A camera gimbal's roll motor sits in a round drum, open to view from behind. We want a cover for its end that keeps dust off and lets the cables out. Datum: the drum's shoulder, on its axis, z pointing away from the motor. The drum is 27.4 mm across below the shoulder. Above it stands a neck, 23.9 mm across at its foot and 23.7 at its end, which is at z = 3.1. Three screw heads, 7 mm from the axis, rise to z = 4.4. Leads of 1.3, 1.0 and 0.7 mm come out of the motor's hollow shaft, turn across the end face in a band 4 mm wide, and go over the drum's edge toward the top. They must not be pinched. The workshop has to get at the screws and leads again. The cover carries no load, but its weight rides on the gimbal. 3,000 a year.

With no load and every gram carried by the gimbal, a thin moulded cap in polycarbonate is enough. It slips over the neck with about 0.1 mm of play and is held by peelable tape on the drum's end face, so the workshop can lift it.

An inner step rests on that face at 3.1 mm. The roof's underside is at 4.9, which clears the screw heads by 0.5 mm and leaves 1.8 mm for leads of up to 1.3. The roof is 1.2 mm thick.

One notch in the skirt lets the cables out. It is 5.2 mm wide at the open end and about 4.3 at the roof, because its sides lean 5° where the two mould halves shut on each other; the 4 mm band still fits. The cap is 26.4 mm across, half a millimetre inside the drum all round, and its outer edge is bevelled. A fine ring is cut in its end.

The model, in build123d:

```python
"""Roll cap. z = 0 is the face of the motor's rotor, 6.5 mm below the drum's shoulder, the brief's datum; x points to the top."""

import math
from build123d import *

DRAFT = 1
SHUT_OFF = 5  # the lean of an edge along which a mould's halves shut
PANCAKE_H = 8
DRUM_D, DRUM_NECK, DRUM_SHOULDER, DRUM_PLATE, CAP_END = 27.4, 23.8, 6.5, 1.6, 12.6  # heights along a motor's axis, from its rotor's face
CUT = Mode.SUBTRACT


def slope(degrees):
    return math.tan(math.radians(degrees))


def rounded_loop(points, inset=0.0):
    """A closed wire through anticlockwise corners (u, v, radius), moved inward by inset."""
    spots, arcs = [Vector(u, v) for u, v, _ in points], []
    for k, corner in enumerate(spots):
        back, on = (spots[k - 1] - corner).normalized(), (spots[(k + 1) % len(spots)] - corner).normalized()
        half, inward = math.radians(back.get_angle(on)) / 2, (back + on).normalized()
        move = inset if on.cross(back).Z > 0 else -inset
        corner, radius = corner + inward * (move / math.sin(half)), max(points[k][2] - move, 0.15)
        arcs.append((corner + back * (radius / math.tan(half)), corner + inward * (radius / math.sin(half) - radius), corner + on * (radius / math.tan(half))))
    return Wire([edge for k, arc in enumerate(arcs) for edge in (Edge.make_three_point_arc(*arc), Edge.make_line(arc[2], arcs[(k + 1) % len(arcs)][0]))])


def oblong(u, v, radius):
    return [(u[1], v[0], radius), (u[1], v[1], radius), (u[0], v[1], radius), (u[0], v[0], radius)]


def drafted(points, start, end, draft=DRAFT, inset=0.0, plane=Plane.XY):
    """A rounded outline drawn along the plane's normal from start to end, narrowing by its draft."""
    first = plane.offset(start) * rounded_loop(points, inset)
    if not draft:
        return Solid.extrude(Face(first), plane.z_dir * (end - start))
    return Solid.make_loft([first, plane.offset(end) * rounded_loop(points, inset + abs(end - start) * slope(draft))], ruled=True)


def half_section(points):
    """The face to revolve about z, from (radius, z) points; a third number rounds that corner."""
    face = Face(Wire.make_polygon([(p[0], 0, p[1]) for p in points]))
    for r, z, radius in (p for p in points if len(p) == 3):
        face = face.fillet_2d(radius, [face.vertices().sort_by_distance((r, 0, z))[0]])
    return face


def turned(points, plane=Plane.XY):
    return plane * Solid.revolve(half_section(points), 360, Axis.Z)


DRUM_END = PANCAKE_H + DRUM_PLATE


def cap_notch():
    """The cables leave the roll motor here"""
    return drafted(oblong((5, 30), (-2.6, 2.6), 0.6), DRUM_SHOULDER, CAP_END - 1.2, SHUT_OFF)


notch = True

r, low = DRUM_D / 2 - 0.5, DRUM_SHOULDER + 0.2
with BuildPart() as cap:
    add(turned([(0, CAP_END - 1.2), (10.2, CAP_END - 1.2), (10.4, DRUM_END), (DRUM_NECK / 2 + 0.05, DRUM_END), (DRUM_NECK / 2 + 0.12, low), (r, low), (r - 0.1, DRUM_END + 0.9), (r - 1.6, CAP_END),
                (8.6, CAP_END), (8.35, CAP_END - 0.25), (8.1, CAP_END), (0, CAP_END)]))
    if notch:
        add(cap_notch(), mode=CUT)

result = cap.part
```
